- Two of these under a camera platform form the track for a sliding camera screw, one on each side of its slot.
- Datum: the slot's centre line, on the platform's underside. y runs along the slot.
- Platform: 3 mm thick, with countersunk M3 holes 10.4 mm from the centre line at y = -70 and 7.
- Slider: steel, 14.4 mm wide, 14 mm long and 2 mm thick. It runs against the platform's underside with its middle between y = -68 and 6, and must not drop out.
- The screw's collar, 10 mm in diameter, hangs below the slider. Its 24 mm head comes up to 10 mm below the platform.
- Side rails begin 13.5 mm from the centre line.
- Load: the loose slider and screw. When a camera is clamped, the slider bears on the platform.
- 200 a year.

Between the collar and the side rail there are 8.5 mm, so a standard 8 x 6 mm bar of 6061 fits as it comes. I saw it to 85 mm and mill one rebate, 2 mm wide and 2.2 mm high, along the upper inner edge.

The 2 mm slider then has 0.2 mm of play in height and 0.2 mm at each side, and rests on 1.8 mm of each 2 mm ledge. The inner faces stand 10.8 mm apart, which lets the 10 mm collar pass. At 6 mm high the rib stays 4 mm above the screw's head.

Two M3 threads go right through, 77 mm apart. They sit 1 mm off the bar's middle, away from the rebate, which leaves 1.5 mm of metal on both sides of the thread.

At its ends of travel the slider overhangs the rib by 1 to 2 mm. That does no harm, since most of its length is still held.

The part in CadQuery (millimetres):

```python
"""Platform rib."""

import cadquery as cq

SIDES = (-1, 1)
RIB_SCREWS_Y = (-70, 7)
RIB_END = 4
RIB_W, RIB_H, RIB_HOLE_SIDE, RIB_REBATE = 8, 6, 1, (2, 2.2)  # the rebates are the slider's track


def two(*points):
    """Each point on both sides of the centre line."""
    return [(s * x, y) for x, y in points for s in SIDES]


RIB_L = RIB_SCREWS_Y[1] - RIB_SCREWS_Y[0] + 2 * RIB_END
RIB_HOLES = two((RIB_L / 2 - RIB_END, RIB_HOLE_SIDE))


def make_rib():
    """Drawn about the middle of its lower face, not from the brief's datum: x runs along the slot, the -y side faces it, and the top meets the platform."""
    rebate = (
        cq.Workplane("XY", origin=(0, -RIB_W / 2, RIB_H))
        .rect(RIB_L, 2 * RIB_REBATE[0])
        .extrude(-RIB_REBATE[1])
    )
    return (
        cq.Workplane("XY")
        .rect(RIB_L, RIB_W)
        .pushPoints(RIB_HOLES)
        .circle(3 / 2)
        .extrude(RIB_H)
        .cut(rebate)
    )


result = make_rib()
```
